- What it does: covers the lower left side of a display hood, between a waist at the rear and a front surround.
- Coordinates: x forward from the cabinet's back, y negative to the user's left, z from the floor, in mm.
- Waist post, face y = −572: M6 threads at (x, z) = (780, 1191) and (780, 1295).
- Two hood posts, face y = −690: M6 threads at (937.5, 1420) and (1263, 1420).
- Hood floor inside: underside z = 1181, edges y = −689 and x = 805, rear corner radius 109.
- Front surround: begins at x = 1271, outer face y = −692, top z = 1395.
- An outer skin, inner face y = −698, later covers everything above a line from z = 1304 at x = 760 to z = 1360 at x = 1276.
- Indoors, touched and wiped; no load but its own weight.
- Yearly need: 25.

The band lies directly on the posts, so its inner faces are at y = −572 and −690. Sheet of 2 mm 5052 puts its outside at −692, flush with the surround. It is laser-cut, rolled, folded at the waist and powder-coated grey.

The 112 mm rear corner follows the hood floor's 109 mm corner. The lower edge at z = 1178 hangs 3 mm below the floor and hides its edge.

In front the band stops at x = 1265, which leaves a 6 mm joint to the surround. The forward post's thread is at x = 1263, too near that edge for a screw. Above z = 1400 a tab therefore runs on to x = 1276, 5 mm over the surround's top. It gives the hole 13 mm to the edge.

The top at z = 1440 lies well under the outer skin, so that skin hides the tab and both upper screws. Only the two waist screws stay in view.

The model, in build123d:

```python
"""Hood band left."""

import math
from functools import cache
from build123d import *

Y = Vector(0, 1, 0)
Z = Vector(0, 0, 1)
CLEAR = {3: 3.4, 4: 4.5, 5: 5.5, 6: 6.6, 8: 9}
SHEET, BEND = 2, 2
HALF = 700  # half the width
STEP = 8  # the grey panels lie this far inside the white ones
GREY = HALF - STEP
HOOD_LOW_Z = 1178
HOOD_REAR_R = 112
BAND_REAR_X = 801
BAND_END_X = 1265
BAND_TOP_Z = 1440
BAND_SCREW_Z = 1420
SURROUND_TOP_Z = 1395
WAIST_Y = 572
WAIST_X = 760
WAIST_GREY_SCREWS = ((780, 1191), (780, 1295))
POST_XS = (937.5, 1263)


def facing(point, way):
    return Location(Plane(origin=point, z_dir=way))


def outline(*corners):
    """A face through corners (u, v), or (u, v, radius) where they are round."""
    points, turns = [Vector(c[0], c[1]) for c in corners], []
    for k, (corner, point) in enumerate(zip(corners, points)):
        radius = corner[2] if len(corner) > 2 else 0
        back, ahead = (points[k - 1] - point).normalized(), (points[(k + 1) % len(points)] - point).normalized()
        half = math.radians(back.get_angle(ahead)) / 2
        crown = point + (back + ahead).normalized() * (radius / math.sin(half) - radius) if radius else None
        turns.append((point + back * (radius / math.tan(half)), crown, point + ahead * (radius / math.tan(half))))
    with BuildSketch() as sketch:
        with BuildLine():
            for k, (start, crown, end) in enumerate(turns):
                if (start - turns[k - 1][2]).length > 1e-6:
                    Line(turns[k - 1][2], start)
                if crown is not None:
                    ThreePointArc(start, crown, end)
        make_face()
    return sketch.sketch


def folded(thickness, *corners):
    """The section of a bent sheet from its outer face; the metal lies to the left of the way."""
    points, other = [Vector(c[0], c[1]) for c in corners], []
    lefts = [Z.cross((b - a).normalized()) for a, b in zip(points, points[1:])]
    for k, corner in enumerate(corners):
        before, after = lefts[max(k - 1, 0)], lefts[min(k, len(lefts) - 1)]
        point = points[k] + (before + after) * (thickness / (1 + before.dot(after)))
        radius = corner[2] - math.copysign(thickness, before.cross(after).Z) if len(corner) > 2 else 0
        other.append((point.X, point.Y, radius))
    return outline(*corners, *other[::-1])


def along_y(sketch, y0, y1, mode=Mode.ADD):
    extrude(Plane.XZ.offset(-y0) * sketch, amount=y1 - y0, dir=Y, mode=mode)


def along_z(sketch, z0, z1, mode=Mode.ADD):
    extrude(Plane.XY.offset(z0) * sketch, amount=z1 - z0, dir=Z, mode=mode)


def boss(d, points, way, height, mode=Mode.ADD):
    with Locations(*[facing(p, way) for p in points]):
        Cylinder(d / 2, height, align=(Align.CENTER, Align.CENTER, Align.MIN), mode=mode)


def drill(d, points, way, depth):
    boss(d, points, way, depth, Mode.SUBTRACT)


def side_holes(d, points):
    """Holes through whatever lies at (x, z), from side to side."""
    drill(d, [(x, -HALF - 1, z) for x, z in points], Y, 2 * HALF + 2)


@cache
def make_hood_band_left():
    waist, tab = WAIST_Y + SHEET, POST_XS[1] + 13
    view = outline((WAIST_X, HOOD_LOW_Z), (BAND_END_X, HOOD_LOW_Z), (BAND_END_X, SURROUND_TOP_Z + 5, 3), (tab, SURROUND_TOP_Z + 5), (tab, BAND_TOP_Z), (WAIST_X, BAND_TOP_Z))
    with BuildPart() as band:
        along_z(folded(SHEET, (WAIST_X, -waist), (BAND_REAR_X, -waist, BEND), (BAND_REAR_X, -GREY, HOOD_REAR_R), (tab, -GREY)), HOOD_LOW_Z, BAND_TOP_Z)
        along_y(view, -HALF, 0, Mode.INTERSECT)
        side_holes(CLEAR[6], WAIST_GREY_SCREWS)
        side_holes(CLEAR[6], [(x, BAND_SCREW_Z) for x in POST_XS])
    return band.part


result = make_hood_band_left()
```
